The vent valve of a vacuum chamber clamps onto a small port on the chamber's side: 60 ports a year. The valve's end is KF25 to ISO 2861, with a 40 mm rim, a 26.2 mm recess for the centring ring and a clamp that bears on a back sloped at 15°.

The chamber's wall is a tube, 108 mm outside and 102 mm inside, with a 25.75 mm opening square to its axis. The sealing face lies 75 mm from that axis. The clamp needs 12 mm free behind the flange, and a fork moves along the chamber's bore, so nothing may stand out there.

Someone may lean on the valve with 200 N, 60 mm beyond the sealing face. Inside: 1e-8 mbar, dry nitrogen when vented, bakes at 150 °C.

Flange and neck are one piece, turned from 304L bar. The bar is small, just over 40 mm across, so the waste is cheap, and a separate flange would add a seam that could leak.

The lever at the chamber's wall is 60 + 21 = 81 mm, so 200 N gives 16.2 Nm. With a 22.1 mm bore the neck's section modulus is 687 mm³, which makes 24 MPa, well under the 102 I allow.

The rim is 3 mm thick at its edge. Behind it the 15° back meets the neck 5 mm from the face, leaving 16 mm to the chamber's crown for the clamp. The recess is 2.5 mm deep.

At the inner end a saddle of 51 mm radius is milled. The neck then passes through the opening and ends flush with the chamber's bore: the fork stays clear and the weld can be laid from inside.

The part in build123d (millimetres):

```python
"""KF stub. KF25 flange and neck along z, with its origin on the body's axis."""

from collections import namedtuple
from math import radians, tan
from build123d import *

KF_FACE = 75
Tube = namedtuple("Tube", "od bore")
BODY = Tube(108, 102)  # 108 x 3, to bear the ports' levers
EDGE = 0.5  # chamfer on the rim, at the sealing face
KF_OD, KF_RIM, KF_RECESS, KF_RECESS_DEPTH = 40, 3, 26.2, 2.5
KF_TAPER = 15  # the back that the clamp bears on
KF_NECK = Tube(25.4, 22.1)  # as 1 x 0.065 inch tube
KF_ROOT = KF_RIM + (KF_OD - KF_NECK.od) / 2 * tan(radians(KF_TAPER))  # from the face to where the back meets the neck

r, neck, bore, floor = KF_OD / 2, KF_NECK.od / 2, KF_NECK.bore / 2, KF_FACE - KF_RECESS_DEPTH
with BuildPart() as stub:
    with BuildSketch(Plane.XZ):
        Polygon((bore, 0), (neck, 0), (neck, KF_FACE - KF_ROOT), (r, KF_FACE - KF_RIM), (r, KF_FACE - EDGE),
                (r - EDGE, KF_FACE), (KF_RECESS / 2, KF_FACE), (KF_RECESS / 2, floor), (bore, floor), align=None)
    revolve(axis=Axis.Z)
    with BuildSketch(Plane.YZ):  # saddle, flush with the body's bore
        Circle(BODY.bore / 2)
    extrude(amount=KF_OD, both=True, mode=Mode.SUBTRACT)

result = stub.part
```
